The thin plastic roof lid of a delivery robot needs a stiff edge on its right side that carries the hinge and a link that stops the lid when open. Datum: hinge axis at the robot's middle plane; x to the right, y rearward, z up, mm.

- Lid skin: underside 8 to 9 above the axis, slightly crowned; bonded.
- Metal liner under the lid: top face at z 1, held by an M4 screw at x 165, y 26. From y 16 rearward its side flange hangs down to z -11, outer face at x 178.
- Hinge pin: 5.98 across, with a captive collar 10 x 1.5. The hinge's bush flange stands at x 181; the skin may grow 0.7 toward it in the sun.
- Stop link: M5 shoulder screw along x at y 136, z -3, seated at x 190.
- Link force: 200 N when someone pushes the open lid.
- Rain, sun. 60 a year.

Crowned top, hinge eye and link lug in one piece, 60 times a year: that suits printing in PA12 powder, with no tool and no joints between them.

The rail fills the space between liner and skin, 7 to 8 mm high, 30 mm wide and 358 mm long. That gives a long bond, so the link's 200 N does not peel the thin lid.

The pin's bore is 6.1 mm and 17 mm deep, with a recess for the collar. The rail's face ends at x 180.3 and leaves the 0.7 mm that the warm skin needs.

The link's lug has to pass the liner's flange. It hangs outside it with 1.5 mm of clearance and is 10.5 mm thick, enough for a 10 mm threaded insert. Over the lug the rail widens to x 190 for a length of 28 mm, to lead the force into the skin. A 5 mm hole takes the insert for the liner's screw.

The model, in CadQuery:

```python
"""Right lid rail.

The origin lies on the ground at the robot's middle, with y rearward and z up; the hinge axis is at y -82, z 759.
Here x points to the robot's left, so this rail lies at negative x.
"""

import cadquery as cq

WALL = 3
BOND = 0.2
SEAM_X = 209
BELT_Z = 253
ROOF_Z = 769
ROOF_CROWN = 5
LID_Y = (-92, 348)
HINGE_Y = -82
HINGE_Z = 759
HINGE_X = 186
HINGE_T = 8
HINGE_PIN, HINGE_COLLAR = (5.98, 16, 9.5), (10, 1.5)  # diameter, length in the rail and in the robot's half of the hinge; the collar lies captive between the two
STAY_HEAD = (HINGE_Y + 136, HINGE_Z - 3)
RAIL_X = (150, 180.3)
RAIL_END = 270
LINER_W = 356
LINER_Z = 758
LINER_T = 2
LINER_TOP, LINER_SCREWS = LINER_Z + LINER_T, [(x, y) for x in (165, -165) for y in (-56, 326)]
FAR = 900


def block(x, y, z):
    """A box between the given limits."""
    return cq.Workplane("XY", origin=(x[0], y[0], z[0])).box(x[1] - x[0], y[1] - y[0], z[1] - z[0], centered=False)


def under_roof(depth=0):
    """The space under the crowned roof, from the middle to the left seam, that depth under the skin."""
    crown = ROOF_Z + ROOF_CROWN - depth
    space = cq.Workplane("XZ", origin=(0, LID_Y[1], 0))
    for step in (0, LID_Y[1] - LID_Y[0]):
        space = (
            space.workplane(offset=step)
            .moveTo(0, BELT_Z)
            .lineTo(0, crown)
            .bezier([(SEAM_X / 2, crown), (SEAM_X, crown - ROOF_CROWN)], includeCurrent=True)
            .lineTo(SEAM_X, BELT_Z)
            .close()
        )
    return space.loft(ruled=True)


def make_lid_rail_left():  # drawn for the left side and mirrored below; with the hinge eye, and a lug for the stop link
    top, outer = LINER_TOP, HINGE_X + HINGE_T / 2
    lug_x = LINER_W / 2 + 1.5

    eye = (
        cq.Workplane("YZ", origin=(RAIL_X[0], HINGE_Y, HINGE_Z))
        .polyline([(-8, 5), (-8, -8), (8, -8), (13, 5)])
        .close()
        .extrude(RAIL_X[1] - RAIL_X[0])
        .edges("|X").edges("<Z")
        .fillet(7)
    )
    lug = (
        cq.Workplane("YZ", origin=(lug_x, *STAY_HEAD))
        .polyline([(-12, 6), (-7, -8), (7, -8), (12, 6)])
        .close()
        .extrude(outer - lug_x)
        .edges("|X").edges("<Z")
        .fillet(6)
    )
    rail = (
        block(RAIL_X, (LID_Y[0] + 4, RAIL_END), (top, FAR))
        .union(block((RAIL_X[0], outer), (STAY_HEAD[0] - 14, STAY_HEAD[0] + 14), (top, FAR)))
        .union(eye)
        .union(lug)
        .intersect(under_roof(WALL + BOND))
    )

    for d, deep in ((HINGE_PIN[0] + 0.12, HINGE_PIN[1] + 1), (HINGE_COLLAR[0] + 0.4, HINGE_COLLAR[1])):
        rail = rail.cut(cq.Workplane("YZ", origin=(RAIL_X[1], HINGE_Y, HINGE_Z)).circle(d / 2).extrude(-deep))
    rail = rail.cut(cq.Workplane("XY", origin=(*LINER_SCREWS[0], top)).circle(5 / 2).extrude(FAR - top))
    rail = rail.cut(cq.Workplane("YZ", origin=(LINER_W / 2, *STAY_HEAD)).circle(6 / 2).extrude(outer - LINER_W / 2))
    return rail


result = make_lid_rail_left().mirror("YZ")
```
